In an electric plate gripper, each finger is moved by a lead screw. This part carries the screw's outer end. Origin on the screw's axis, at the shoulder where its 4 mm journal starts; y outwards, z up to the gripper's back plate, x forwards from the rear case wall at both ends.

- Bearing 4 × 9 × 4 mm at y = 0 to 4. Gripping pushes the screw outwards with up to 15 N.
- Back plate: flat face at z = 12, with screws M2.5 coming down at x = ±7, y = 3.2.
- Case wall at y = 6.5, case floor at z = −12.
- Rear case wall at x = −13.5; a carriage passes at x = 14.5.
- On one of the two sides, the one where x runs to the right as seen from outside, an M3 screw through the case wall at (x, z) = (−6.5, −4.5) anchors the cable that hangs outside. Its pull must not rest on the thin case.
- 500 a year.

There are only 6.5 mm between the screw's shoulder and the case wall. The block is 6.4 mm thick: 4 mm for the bearing and 2.4 mm behind it. That back wall has a 7.5 mm hole, so its rim stops the outer ring against the 15 N thrust and touches nothing that turns.

At 20 mm wide it stays clear of the rear wall and the passing carriage. It reaches from the back plate at z = 12 down to z = −8, so the cable's anchor thread has metal around it. Both blocks get that thread, and one leaves it empty. This keeps a single part for both ends.

Two M2.5 threads, 7 mm deep, hold it to the back plate.

It is milled from 6061 and left bare inside the case. The bearing bore is cut 0.01 mm under size for a light press.

The part in CadQuery (millimetres):

```python
"""End block.

Origin on the screw's axis, in the middle of the block's thickness, 3.2 mm outwards of the screw's shoulder.
y points inwards, and the bearing goes in from that side. x and z are the brief's on the side with the cable's anchor;
at the other end the block is turned by 180 degrees about z.
"""

import cadquery as cq

LEAD_IN = 0.5
BEARING_FIT = 0.01  # off the bore, for a light press on the bearing's standing outer ring; the inner ring slides on the journal
PITCH = {2: 0.4, 2.5: 0.45, 3: 0.5, 4: 0.7, 5: 0.8, 6: 1, 8: 1.25, 10: 1.5, 12: 1.75}  # ISO 261
BEARINGS = {"6812": (60, 78, 10), "6810": (50, 65, 7), "6805": (25, 37, 7), "6903": (17, 30, 7), "6800": (10, 19, 5), "686": (6, 13, 5), "684": (4, 9, 4)}  # ISO 15
BACK_Z = -7
SCREW_AXIS = (75, -19)
END_BLOCK_Y = (56, 62.4)
END_SCREWS = [(SCREW_AXIS[0] + x, sum(END_BLOCK_Y) / 2) for x in (-7, 7)]
HAND_ANCHOR_AT = (68.5, -23.5)


def pilot_hole(m):
    """Diameter of the drill before a tap, and how much deeper it goes."""
    return round(m - PITCH[m] + 0.01, 1), 2 * PITCH[m]


half, top = (END_BLOCK_Y[1] - END_BLOCK_Y[0]) / 2, BACK_Z - SCREW_AXIS[1]
_, outer, width = BEARINGS["684"]

piece = (
    cq.Workplane("XY", origin=(0, 0, -8))
    .box(20, 2 * half, top + 8, centered=(True, True, False))
    .edges("|Y and >Z").fillet(0.5)
    .edges("|Y and <Z").fillet(3)
)

# bearing and bearing shoulder
piece = (
    piece.faces(">Y").workplane(origin=(0, 0, 0))
    .cboreHole(outer - 1.5, outer - BEARING_FIT, width)
    .faces(">Y").edges(cq.selectors.RadiusNthSelector(-1)).chamfer(LEAD_IN)
)

# anchor screw
piece = (
    piece.copyWorkplane(cq.Workplane("XZ", origin=(0, -half, 0)))
    .pushPoints([(HAND_ANCHOR_AT[0] - SCREW_AXIS[0], HAND_ANCHOR_AT[1] - SCREW_AXIS[1])])
    .hole(3)
)

# screws
drill, deeper = pilot_hole(2.5)
piece = (
    piece.copyWorkplane(cq.Workplane("XY", origin=(0, 0, top)))
    .pushPoints([(x - SCREW_AXIS[0], 0) for x, _ in END_SCREWS])
    .cboreHole(drill, 2.5, 7, depth=7 + deeper)
)

result = piece
```
